A control box sits high on a truck, between and in front of two posts. Its removable front cover needs a fixed rear half to close against.

Axes: x toward the forks, y from the middle, z from the floor.

- The posts are steel tubes from y = 340 to 440 on both sides, x = -557 to -497, up to z = 2,090. Their corners are rounded to 8 mm.
- A cross beam lies on them, up to z = 2,130.
- A lidar's arm, 90 mm wide and 16 mm thick, lies on the beam and passes out through the box's top. Its middle is at y = 0 and its rear end at x = -523.
- The front cover ends at x = -558. Its top is at z = 2,145, its floor at 1,743, and its upper corners are bevelled by about 55 mm.
- Nothing heavy hangs on this part. It keeps out dust and fingers.

Make 120 a year.

It only has to close a space, so it is one sheet of 2 mm DC01, laser-cut and folded.

The sheet lies flat on the backs of both posts and is welded there. Flanges fold forward at the top, at both bevels and at the floor, and end at x = -557, 1 mm from the cover. The outer sides need no flange because the posts close them. The floor's flange runs only between the posts, to y = ±338.

The top flange has a slot for the arm, 94 mm wide, which leaves 2 mm on each side. The bevels follow the cover's corners, so the two halves read as one box. The folds stiffen a panel that is 880 mm wide.

The bare sheet keeps out fingers but not dust, which passes the 1 mm seam, the 2 mm on each side of the arm and behind its end, the 2 mm between the floor's flange and each post, which grows to 5 mm at the post's rounded corners, the slits over the posts' tops and the open corners between the folds. So tape and sealant close these gaps, and go on after painting. Soft foam tape, 3 mm thick, goes over the flanges' front edges, folded onto their inner faces, and runs on across the posts' fronts at the floor, where the cover squeezes it to 1 mm. Up the posts' outer front corners the tape is 6 mm thick and follows the rounding, as the cover's edge stands 2.8 mm off there and would hardly touch 3 mm. Sealant fills the gaps beside and behind the arm, at the floor's ends, over the posts' tops and in the corners. Ahead of the seam the cover's slot leaves 2 mm round the arm too. The cover must come off there, so the arm's sides and front end carry the 3 mm tape instead of sealant.

The part in FreeCAD (millimetres):

```python
"""Box back. After painting, foam tape closes its seam to the cover, and sealant its other gaps."""

import math
import FreeCAD as App
import Part
from FreeCAD import Vector

POST_X = -527
POST_DEEP = 60
POST_W = 100
POST_OUT = 440
POST_Z = (952, 2090)
POST_FRONT = POST_X - POST_DEEP / 2
POST_BACK = POST_X + POST_DEEP / 2
BOX_T = 2
BOX_TOP = 2145
BOX_FOOT = 1743
BOX_BEVEL = 55
LIDAR_ARM = (90, 16)
LIDAR_ARM_X = (-695, -523)

x, half, low = POST_BACK + BOX_T, POST_OUT - BOX_BEVEL, POST_OUT - POST_W - 2
gap = 0.2
inner = BOX_T  # bend radii
outer = inner + BOX_T


def flange(plate, bend):
    """A flange and its bend, each from y0 to y1, with the flange's outer face at z = 0."""
    sheet = Part.makeBox(x - outer - POST_FRONT, plate[1] - plate[0], BOX_T, Vector(POST_FRONT, plate[0], -BOX_T))
    centre = Vector(x - outer, bend[0], -outer)
    across, up = Vector(1, 0, 0), Vector(0, 0, 1)
    middle = (across + up) * math.sqrt(0.5)
    section = Part.Wire([
        Part.Arc(centre + across * outer, centre + middle * outer, centre + up * outer).toShape(),
        Part.LineSegment(centre + up * outer, centre + up * inner).toShape(),
        Part.Arc(centre + up * inner, centre + middle * inner, centre + across * inner).toShape(),
        Part.LineSegment(centre + across * inner, centre + across * outer).toShape(),
    ])
    return sheet.fuse(Part.Face(section).extrude(Vector(0, bend[1] - bend[0], 0)))


def arm_slot():
    """Room for the lidar's arm in the box's top; the cover slides off past it."""
    half = LIDAR_ARM[0] / 2 + 2
    slot = Part.makeBox(LIDAR_ARM_X[1] - LIDAR_ARM_X[0] + 4, 2 * half, BOX_T,
                        Vector(LIDAR_ARM_X[0] - 2, -half, BOX_TOP - BOX_T))
    return slot.makeFillet(2, [e for e in slot.Edges if e.BoundBox.ZLength > BOX_T / 2])


top_y = half + 2
side_z = POST_Z[1] + 2
mitre = math.tan(math.radians(22.5))  # the top and the sides meet at 45 degrees

# The back plate stops where its bends start
points = [
    (low + (POST_OUT - low) * outer / 12, BOX_FOOT + outer),
    (POST_OUT, BOX_FOOT + 12),
    (POST_OUT, side_z - outer * math.sqrt(2)),
    (top_y - outer * mitre, BOX_TOP - outer),
]
points += [(-y, z) for y, z in reversed(points)]
plate = Part.Face(Part.makePolygon([Vector(x, y, z) for y, z in points + points[:1]]))
plate = plate.extrude(Vector(-BOX_T, 0, 0))

# Flanges, with a relief at each end of their bends
seam = BOX_T * mitre + gap
relief = outer * mitre + BOX_T

top = flange((-top_y + seam, top_y - seam), (-top_y + relief, top_y - relief))
top.translate(Vector(0, 0, BOX_TOP))

floor = flange((-low, low), (-low + BOX_T, low - BOX_T))
floor.Placement = App.Placement(Vector(0, 0, BOX_FOOT), App.Rotation(Vector(1, 0, 0), 180))

reach = math.hypot(POST_OUT - top_y, BOX_TOP - side_z) / 2
side_y, middle_z = (POST_OUT + top_y) / 2, (side_z + BOX_TOP) / 2

far = flange((-reach + seam, reach), (-reach + relief, reach - BOX_T))
far.Placement = App.Placement(Vector(0, side_y, middle_z), App.Rotation(Vector(1, 0, 0), -45))

near = flange((-reach, reach - seam), (-reach + BOX_T, reach - relief))
near.Placement = App.Placement(Vector(0, -side_y, middle_z), App.Rotation(Vector(1, 0, 0), 45))

back = plate.multiFuse([top, floor, far, near]).removeSplitter()
back = back.cut(arm_slot())

result = back
Part.show(result)
```
